One stage of a telescopic leg strut must stay where the wearer's leg last set it, yet still move when pulled. We need a friction element for it, with a drag of about 2 to 3 N both ways over 120 mm of travel.

It rides in a plastic cap on the inner tube's end. The cap has a pocket 11.2 mm wide and 4 mm high along the strut, open at the top and toward both wide walls of the surrounding tube. Those walls are hard-anodised aluminium, 10 mm apart. Take the pocket's middle as the datum; the walls stand 5 mm to either side. Tubes vary by up to 0.15 mm, and the drag should hardly notice. Some sweat gets in. Each product has two struts with one element each, so 4,000 a year.

A stiff spring or a rubber block would change its force a lot over 0.15 mm of tube tolerance. Soft foam does not, so the pad is a foam block squeezed between both walls.

It is 12 mm long across a 10 mm gap, a squeeze of one sixth. At that the foam presses with about 35 kPa. On faces of 11 x 4 mm that is 1.5 N each, or 3 N for the two. With a friction coefficient near 0.8 the drag is about 2.5 N; that coefficient is still to be tested.

It is cut from 4 mm sheet on a steel-rule die, 11 x 12 mm with 1 mm corners. The sheet's thickness fills the pocket's height, and the cut edges do the rubbing. The pad's underside is glued to the pocket's floor: when the strut lengthens, the drag pulls the pad toward the open top, and nothing else holds it in.

The part in build123d (millimetres):

```python
"""Drag pad. Z runs up the strut from the pocket's floor, 2 mm below the pocket's middle; Y runs across to the tube's walls."""

from build123d import *

DRAG_PAD = (11, 12, 4)  # soft foam, 35 kPa when squeezed by a sixth: it drags with about 2.5 N


def pad(width, height, radius, z0, z1, draft=0, at=((0, 0),), angle=0, on=Plane.XY, mode=Mode.ADD):
    """Rounded rectangles extruded from z0 to z1; a positive draft narrows them on the way."""
    with BuildSketch(on.offset(z0)) as outline:
        with Locations(*at):
            RectangleRounded(width, height, radius, rotation=angle) if radius else Rectangle(width, height, rotation=angle)
    extrude(outline.sketch, z1 - z0, taper=draft, mode=mode)


size = DRAG_PAD

with BuildPart() as piece:
    pad(*size[:2], 1, 0, size[2])

result = piece.part
```
